A wooden rotor blade needs ballast inside it, or it may flutter. Design that ballast; it should also stiffen the blade in twist.

Distances run outward from the blade bolt, which is 109 mm from the mast. The blade has a 68 mm chord, with its leading edge 19 mm ahead of the bolt line, and keeps this section out to 826 mm. The wood left round the ballast weighs about 165 g/m, centred 12 mm behind the bolt line. The whole section should balance no further back than 30% of the chord.

Two vertical 3 mm pins in the root, 12 and 24 mm out and 10 mm ahead of the bolt line, must hold the ballast even if its glue fails. There the normal section is 7.1 mm thick. The bolt's hole is 8 mm across. The rotor turns at 1,200 rpm. Yearly need: 300.

Balance at 30% means 1.4 mm behind the bolt line. On the pins' line, 10 mm ahead, that takes (165 × 10.6)/11.4 = 153 g/m. Steel does it in 20 mm²; aluminium would need 57 and leave hardly any wood. Steel also gives the twist stiffness.

A 6 x 4 mm bar of C45 weighs 188 g/m and leaves wood over it in a 7.1 mm section. It is bright flat bar, sawn to 816 mm, drilled and zinc-plated. It runs from 4 to 820 mm, ending before the tip narrows, and its inner end stays 4 mm from the bolt's hole.

At speed the 0.154 kg bar, centred 521 mm from the mast, pulls 0.154 × 126² × 0.521 = 1.27 kN. Beside a 3.1 mm pin hole 11.6 mm² remains, so the stress is 110 MPa with no help from the glue.

CAD program (FreeCAD, mm):

```python
"""Blade weight. The origin is the middle of its underside, 412 mm out from the blade bolt and 10 mm ahead of the bolt line; x runs outward."""

import FreeCAD as App
import Part
from FreeCAD import Vector

EPOXY = 0.1  # play of pins and bushes that are bonded into wood

BLADE_PINS = [(12, -10), (24, -10), (22, 8)]  # two bonded plates carry the pull from the wood to the bolt
ROOT_PIN_D = 3  # two of them hang the steel bar on the root plates
WEIGHT, WEIGHT_AT = (816, 6, 4), Vector(412, BLADE_PINS[0][1], -3)

length, width, height = WEIGHT
part = Part.makeBox(length, width, height, Vector(-length / 2, -width / 2, 0))
for x, y in BLADE_PINS[:2]:
    part = part.cut(Part.makeCylinder((ROOT_PIN_D + EPOXY) / 2, height + 2, Vector(x - WEIGHT_AT.x, 0, -1)))

result = part
Part.show(result)
```
